- Seal between the roof of an electrical box and the removable plate that closes an opening in it. Dust and splashing water must stay out (IP54).
- Roof opening: 236 x 160 mm, corner radius 6.
- Plate below it: 284 x 208 mm, corner radius 6, on the same centre.
- Metal stops hold the two faces 6 mm apart. The stops are 8.7 mm round and stand at (±130, ±40) and (0, ±92) mm from the centre; they pass through the seal.
- The faces are painted sheet, pulled together by six M6 screws, so the seal has to be soft enough for thin sheet between screws up to 140 mm apart.
- It must stay on the plate while that is offered up from below.
- 1,000 a year.

Thin painted sheet can't press a hard gasket evenly between widely spaced screws, so this one is soft closed-cell foam. It is 9 mm thick when free and 6 mm when fitted. The metal stops set that squeeze of a third, whatever the screws' torque.

The shape follows the two faces: 284 x 208 mm outside and 236 x 160 mm inside, a frame 24 mm wide. Cut in one piece, it has no joint at the corners where water could creep in.

Six holes of 9 mm clear the 8.7 mm stops. They lie on the middle of the frame, so 7.5 mm of foam is left on each side of a hole and the seal runs on past it.

A steel-rule die cuts outline, window and holes in one stroke, and such a die is cheap enough for 1,000 a year. An adhesive face holds the foam on the plate during fitting.

The part in CadQuery (millimetres):

```python
"""Flange gasket."""

import cadquery as cq

FLANGE = (284, 208)
WINDOW = (236, 160)
FLANGE_SCREWS = [(u, v) for u in (-130, 130) for v in (-40, 40)] + [(0, 92)]
FLANGE_KEEPER = (0, -92)  # this screw goes in from inside the box, so the plate can't drop when the other five are undone from outside
COVER_FOAM = 9

outside = FLANGE
window = WINDOW
screws = FLANGE_SCREWS + [FLANGE_KEEPER]

opening = cq.Workplane("XY").box(*window, COVER_FOAM).edges("|Z").fillet(6)

gasket = (
    cq.Workplane("XY")
    .box(*outside, COVER_FOAM)
    .edges("|Z")
    .fillet(6)
    .cut(opening)
    .faces(">Z")
    .workplane(origin=(0, 0, 0))
    .pushPoints(screws)
    .hole(9)
)

result = gasket
```
